The swash cradle of our pump swings through 15° on two bearing shells, one above and one below the shaft. Both places should take the same part, so we need 2,400 a year.

Datum: the upright pivot axis and the shaft axis.

- Cradle: hardened iron journals of 62 mm radius about the pivot, starting 35.95 mm above and below the shaft axis. Between them a rib stands 4 mm proud; the shells must guide it up and down.
- Oil: a 4 mm drilling in the upper journal, 49 mm above the shaft axis, brings delivery oil. It sweeps 7.5° to each side of straight ahead.
- Housing: a flat floor 73 mm ahead of the pivot, in a 150 mm bore. At 49 mm above and below it has 12 mm pin holes, 8.5 mm deep, 15 mm to each side and M6 threads 30 mm to each side.

At 350 bar the upper shell carries 69 kN, up to 15° off the shaft's direction. Mineral oil surrounds everything.

Slow swinging under 69 kN gives no oil film of its own, so I use solid CuAl10 bronze against the hardened journal and feed it with pressure oil. Each shell is a milled block, 80 x 26 mm, with a 62 mm radius cut into it. Its corners lie 73.8 mm from the shaft axis, just inside the 75 mm available.

The running face is 78 mm wide. Less the two screw recesses it carries about 69,000 / 1,840 = 38 N/mm². It wraps 39° to each side, so a load 15° off centre still falls well inside it.

An oil pocket 26 mm long and 6 mm wide lies in the middle, 0.6 mm deep at its centre. The journal's drilling moves 8 mm to each side and stays over it.

The load pushes sideways with 69 × sin 15° = 18 kN. Two 12 mm pins take this at 79 N/mm² in shear; the M6 screws only hold the shell in place. Their heads are sunk below the running face.

The model, in FreeCAD:

```python
"""Cradle bearing.

The origin is on the pivot axis at the shell's middle height, 49 mm above or below the shaft axis.
x points from the housing's floor towards the pivot, y sideways and z up.
FLOOR_X and PIVOT_X count from the pump's flange face.
"""

import math
import FreeCAD as App
import Part
from FreeCAD import Vector

X = Vector(1, 0, 0)
SIDES = (-1, 1)
FLOOR_X = 52
PIVOT_X = 125
JOURNAL_R = 62
RIB = 4
SHELL_L, SHELL_W, SHELL_SCREW_Y, SHELL_PIN_Y, SHELL_PIN_D, SHELL_PIN_L = 80, 26, 30, 15, 12, 16
OIL_POCKET_L, OIL_POCKET_W, OIL_POCKET_DEPTH = 26, 6, 0.6


def leg(hypotenuse, side):
    return math.sqrt(hypotenuse**2 - side**2)


def slot(length, width, x):
    """A face with round ends, long in y, at the height x."""
    r = width / 2
    y = length / 2 - r
    a, b, c, d = Vector(x, -y, -r), Vector(x, y, -r), Vector(x, y, r), Vector(x, -y, r)
    edges = [
        Part.LineSegment(a, b).toShape(),
        Part.Arc(b, Vector(x, y + r, 0), c).toShape(),
        Part.LineSegment(c, d).toShape(),
        Part.Arc(d, Vector(x, -y - r, 0), a).toShape(),
    ]
    return Part.Face(Part.Wire(edges))


SHELL_BACK, SHELL_TIP = FLOOR_X - PIVOT_X, -leg(JOURNAL_R, SHELL_L / 2 - 1)
SHELL_GRIP = 7

shell = Part.makeBox(SHELL_TIP - SHELL_BACK, SHELL_L, SHELL_W, Vector(SHELL_BACK, -SHELL_L / 2, -SHELL_W / 2))
journal = Part.makeCylinder(JOURNAL_R, SHELL_W + 2, Vector(0, 0, -SHELL_W / 2 - 1))
shell = shell.cut(journal)

oil_pocket = slot(OIL_POCKET_L, OIL_POCKET_W, -JOURNAL_R - OIL_POCKET_DEPTH).extrude(X * RIB)
shell = shell.cut(oil_pocket)

for s in SIDES:
    screw_at = Vector(SHELL_TIP, s * SHELL_SCREW_Y, 0)
    pin_at = Vector(SHELL_BACK, s * SHELL_PIN_Y, 0)
    shell = shell.cut(Part.makeCylinder(11 / 2, SHELL_TIP - SHELL_BACK - SHELL_GRIP, screw_at, -X))
    shell = shell.cut(Part.makeCylinder(6.6 / 2, SHELL_TIP - SHELL_BACK + 1, screw_at, -X))
    shell = shell.cut(Part.makeCylinder(SHELL_PIN_D / 2, SHELL_PIN_L / 2, pin_at, X))

result = shell.removeSplitter()
Part.show(result)
```
